Cut furniture parts ride on a conveyor belt. Along each side, this piece keeps them from sliding off and from rubbing on the frame.

Sizes are from the inner top edge of the aluminium side rail:
- The rail is 2595 mm long and 40 mm wide, with an 8 mm slot along the middle of its top.
- The belt's edge is 20 mm inward, and its surface 3.5 mm up.
- The rail has four M5 threads, 5 mm outward and 760 mm apart, centred on its length.
- On one side a sensor stands on the rail from 25 mm outward. It looks across the belt 6 mm up, 1167.5 mm from the rail's middle, through a 7 mm lens.
- Faced board must not be scratched. The shop isn't heated at night.
- One design for both sides; 240 a year.

Coated board rubs along this strip, so it is acetal, which is slippery and softer than the boards' facing. Bar of 20 x 16 mm is sawn to the rail's 2595 mm, drilled and slotted. It stands 12.5 mm above the belt, and its 20 mm width leaves 5 mm to the sensor.

Acetal grows about 0.09 mm per metre and degree more than the aluminium rail. Four round 6.6 mm holes for the M5 screws would give 0.8 mm each way, enough for about 8 degrees over the 2280 mm between the outer screws. That is too little for a shop that cools at night. Warmed by 20 degrees, the strip grows 4.1 mm between those screws and would have room for 1.6. The rest could bow it by about 10 mm toward the belt.

The screws' heads stand on top. Button heads, 9.5 mm wide, would be only 0.25 mm behind the face that the boards rub on. In 6.6 mm holes the strip could shift 0.8 mm outward, and the steel would then scratch any board thicker than 12.5 mm.

The screw hole nearest the sensor's hole is therefore a round 5.5 mm one, and the other three are slots, 5.5 mm wide and 15 mm long, along the strip. They give 5 mm each way, which takes over 20 degrees either way. The screws are M5 cap screws, whose heads are 8.5 mm wide. The strip can shift only 0.25 mm outward, so the heads stay at least 0.5 mm behind the face. They are tightened only lightly, with thread locker, so that the strip can slide.

An 8 mm hole, 6 mm up, lets the sensor see through. It has 0.5 mm to spare round the lens. In a strip held at its middle, growth would shift it by 0.1 mm per degree, and it would cover the lens's edge after about 5 degrees. The round screw hole, 27.5 mm away, holds it to 0.3 mm: 0.25 of play, and 0.05 of growth in 20 degrees. Both strips have it, so one piece fits either side when turned round.

The part in FreeCAD (millimetres):

```python
"""Edge strip.

The origin is the middle of its underside: 10 mm outward from the rail's inner top edge, at the middle of the rail's length.
x points outward, y along the rail and z up.
"""

import FreeCAD as App
import Part
from FreeCAD import Vector

CLEARANCE = {3: 3.4, 4: 4.5, 5: 5.5, 6: 6.6, 8: 9, 10: 11}
PROFILE = 40
BELT_RAIL_Z = 732
BELT_RAIL_Y = (-2765, -170)
EYE_Y, EYE_Z, EYE_HOLE = -2635, 778, 8  # the eye looks through the edge strip, 2.5 over the belt
EDGE_STRIP = (20, 16)
STRIP_SLOT = 15  # lets the strip grow 5 mm either way past an M5 screw


def row(count, pitch, middle=0):
    return [middle + (k - (count - 1) / 2) * pitch for k in range(count)]


def middle(span):
    return sum(span) / 2


def length(span):
    return span[1] - span[0]


def slot(x, y, long, wide, height):
    """An upright slot that runs along y, centred on x, y."""
    r = wide / 2
    y0, y1 = y - long / 2 + r, y + long / 2 - r
    outline = Part.Wire([
        Part.LineSegment(Vector(x + r, y0, 0), Vector(x + r, y1, 0)).toShape(),
        Part.Arc(Vector(x + r, y1, 0), Vector(x, y1 + r, 0), Vector(x - r, y1, 0)).toShape(),
        Part.LineSegment(Vector(x - r, y1, 0), Vector(x - r, y0, 0)).toShape(),
        Part.Arc(Vector(x - r, y0, 0), Vector(x, y0 - r, 0), Vector(x + r, y0, 0)).toShape(),
    ])
    return Part.Face(outline).extrude(Vector(0, 0, height))


BELT_RAIL_TOP = BELT_RAIL_Z + PROFILE
SCREW_X = -5

wide, high = EDGE_STRIP
long = length(BELT_RAIL_Y)
strip = Part.makeBox(wide, long, high, Vector(-wide / 2, -long / 2, 0))

fixed, *sliding = row(4, 760)
cuts = [Part.makeCylinder(CLEARANCE[5] / 2, high, Vector(SCREW_X, fixed, 0))]  # keeps the eye's hole, close by, in front of the lens
cuts += [slot(SCREW_X, y, STRIP_SLOT, CLEARANCE[5], high) for y in sliding]  # the strip grows more than the rail

eye = Vector(-wide, EYE_Y - middle(BELT_RAIL_Y), EYE_Z - BELT_RAIL_TOP)
cuts.append(Part.makeCylinder(EYE_HOLE / 2, 2 * wide, eye, Vector(1, 0, 0)))

result = strip.cut(cuts)
Part.show(result)
```
